Four suction cups of Ø120 hang from this plate under a palletizing robot's flange, and together they may pull down with 1,000 N. From the plate's centre, the cups' M16 stems stand 67 mm out each way; the robot's adapter above has a foot of Ø88, a Ø41.7 spigot 6 mm long, four M8 threads on a 70 mm circle and a 6 mm dowel on the same circle, midway between two threads. The plate also carries a 40 × 64 mm vacuum ejector centred 78 mm to one side, on two M4 screws 32 mm apart, and an M6 hose clip at 74 and 90 mm from the centre lines. Its mass comes off the payload; 200 a year.

Every gram here is payload lost, so the plate is 6061: 210 mm square and 10 mm thick, about 1.1 kg. In steel it would weigh 3.3.

Strength doesn't set the thickness. Two cups pull 500 N, 23 mm outside the adapter's foot, which is 11.5 N m on a section 210 × 10 mm, or 3 MPa. The 10 mm gives the M4 and M6 threads and the dowel enough depth without nuts or bosses.

The laser cuts the outline, the Ø42 centre, the Ø16.5 stem holes and the Ø9 screw holes. Threads and dowel hole follow in a jig. Then the plate is tumbled. The square ends just outside the ejector and the clip; the cups reach past its edge, since only their stems need metal.

The model, in CadQuery:

```python
"""Gripper plate."""

import math
import cadquery as cq


def polar(length, angle, start=(0, 0)):
    return (start[0] + length * math.cos(math.radians(angle)), start[1] + length * math.sin(math.radians(angle)))


def ring(circle, count, first=0):
    return [polar(circle / 2, first + 360 * k / count) for k in range(count)]


def corners(length, width):
    return [(u * length / 2, v * width / 2) for u, v in ((1, 1), (-1, 1), (-1, -1), (1, -1))]


CENTRE = [(0, 0)]
CLEAR = {3: 3.4, 4: 4.5, 5: 5.5, 6: 6.6, 8: 9, 10: 11, 12: 13.5, 16: 17.5, 20: 22}
SMALL_DOWEL_D = 6
PLATE_PILOT = 42
ADAPTER_THREADS = ring(70, 4)  # a driver reaches them between the cups
ADAPTER_KEY = ring(70, 1, 45)  # the dowel to the plate
PLATE_SIZE, PLATE_THICK, PLATE_CORNER, CUP_SQUARE = 210, 10, 8, 134
STEM_D = 16
EJECTOR_AT = (-78, 0)
EJECTOR_SCREWS = [(EJECTOR_AT[0], EJECTOR_AT[1] + v) for v in (16, -16)]
EJECTOR_SCREW_D = 4
PLATE_KEY = [(u, -v) for u, v in ADAPTER_KEY]
PLATE_CLIP_SCREW = [(-74, 90)]
PLATE_CLIP_SCREW_D = 6

CUP_POINTS = corners(CUP_SQUARE, CUP_SQUARE)
GLAND_PLAY = 0.5

plate = (
    cq.Workplane("XY")
    .box(PLATE_SIZE, PLATE_SIZE, PLATE_THICK, centered=(True, True, False))
    .edges("|Z")
    .fillet(PLATE_CORNER)
    .faces(">Z")
    .workplane(origin=(0, 0, PLATE_THICK))
    .pushPoints(CENTRE)
    .hole(PLATE_PILOT)
    .pushPoints(CUP_POINTS)
    .hole(STEM_D + GLAND_PLAY)
    .pushPoints(ADAPTER_THREADS)
    .hole(CLEAR[8])
    .pushPoints(EJECTOR_SCREWS)
    .hole(EJECTOR_SCREW_D)
    .pushPoints(PLATE_KEY)
    .hole(SMALL_DOWEL_D)
    .pushPoints(PLATE_CLIP_SCREW)
    .hole(PLATE_CLIP_SCREW_D)
)

result = plate
```
